- Roof and walls of a sweeping deck, over a roller and a litter tray.
- Datum: roller axis at mid-length. x across, y ahead, z up, in mm.
- Roller: 90 diameter, 440 long.
- Side plates close both ends, 450 apart.
- Tray: slides out along x, and fills y 61 to 133, z -20 to 64.5.
- Suction spout: 40 outside, 37 bore, upright at x 0, y 45, foot at z 67.
- Lifting lug: foot at x 75, y 20, z 67. It pulls up with 200 N.
- Two hinge arms: at x ±85, against y = -52, from z -14 to 15.
- Tray rail, fitted from below: at y 151, z -11, M4 at x ±60 and ±180.
- Rubber lip, fitted from below: at y -63, z -25, M4 at x ±65 and ±195.
- Gauge wheel's arms: x ±8.5, against y 135.
- Dust and grit inside.
- 1,500 a year.

Everything here runs straight across the deck, so one sheet with parallel bends can form it. Mild steel of 1.5 mm welds to the side plates, arms and lug. Five bends give a rear flange, rear wall, slope, roof, front wall and front flange.

The rear wall leaves 5.5 mm to the bristles. The slope follows the roller round and leaves about 4.4 mm, then meets a level roof at z 67 on which spout and lug stand. Roof and front wall keep about 1 mm and 0.6 mm from the tray's rim, so little air slips past it.

The two flanges stiffen the long free edges and carry the rail and the lip. Sheet this thin can't hold an M4 thread, so eight 5.4 mm holes take self-clinching nuts. A 37 mm hole opens into the spout. The whole deck is powder coated after welding.

The model, in FreeCAD:

```python
"""Deck hood. Here the roller's axis lies at y = 25, z = 45, and z = 0 is the floor."""

import math

import FreeCAD as App
import Part
from FreeCAD import Vector

SIDES = (1, -1)
CLINCH_HOLE = {4: 5.4, 6: 8.7}
AXLE_Y = -135
ROLLER_Y = AXLE_Y + 160
DECK_HALF, DECK_BOTTOM, DECK_TOP, DECK_Y = 225, 20, 112, (-27, 160)
HOOD_EDGES, HOOD_NOSE_Z = (DECK_Y[0] - 18, DECK_Y[1] + 24), 34
HOOD_T = 1.5
GUARD_SCREWS = [(x, HOOD_EDGES[1] - 8) for x in (-180, -60, 60, 180)]
LIP_SCREWS = [(x, HOOD_EDGES[0] + 7) for x in (-195, -65, 65, 195)]
HOSE_Y = 70
HOSE_BORE = 40
FAR = 1000


def rods(points, d, z0, z1):
    """Cylinders along z at the points."""
    return [Part.makeCylinder(d / 2, z1 - z0, Vector(x, y, z0)) for x, y in points]


def outline(corners):
    """A polygon; the radius that comes with each point rounds its corner."""
    edges, ends = [], []
    for i, (p, r) in enumerate(corners):
        back = (corners[i - 1][0] - p).normalize()
        ahead = (corners[(i + 1) % len(corners)][0] - p).normalize()
        half = back.getAngle(ahead) / 2
        reach = r / math.tan(half)
        start, end = p + back * reach, p + ahead * reach
        if r:
            middle = p + (back + ahead).normalize() * (r / math.sin(half) - r)
            edges.append(Part.Arc(start, middle, end).toShape())
        ends.append((start, end))
    for i in range(len(ends)):
        edges.append(Part.LineSegment(ends[i - 1][1], ends[i][0]).toShape())
    return Part.Face(Part.Wire(Part.sortEdges(edges)[0]))


def folded(points, t):
    """The section of a strip that is bent along a line through its middle."""
    points = [Vector(-DECK_HALF, y, z) for y, z in points]
    ways = [(b - a).normalize() for a, b in zip(points, points[1:])]
    faces = {1: [], -1: []}
    for p, before, after in zip(points, ways[:1] + ways, ways + ways[-1:]):
        turn = before.cross(after).x
        mitre = Vector(1, 0, 0).cross(before + after) * (t / 2 / (1 + before.dot(after)))
        for s in SIDES:
            faces[s].append((p + mitre * s, 0 if abs(turn) < 1e-6 else t if turn * s > 0 else 2 * t))
    return outline(faces[-1] + faces[1][::-1])


mid = HOOD_T / 2
rear, front, low, nose, top = DECK_Y[0] + mid, DECK_Y[1] - mid, DECK_BOTTOM + mid, HOOD_NOSE_Z + mid, DECK_TOP - mid
line = [(HOOD_EDGES[0], low), (rear, low), (rear, 68), (ROLLER_Y + 2, top), (front, top), (front, nose), (HOOD_EDGES[1], nose)]
hood = folded(line, HOOD_T).extrude(Vector(2 * DECK_HALF, 0, 0))
holes = rods([(0, HOSE_Y)], HOSE_BORE - 3, top - 5, FAR)
holes += rods(GUARD_SCREWS + LIP_SCREWS, CLINCH_HOLE[4], 0, nose + 2)

result = hood.cut(holes)
Part.show(result)
```
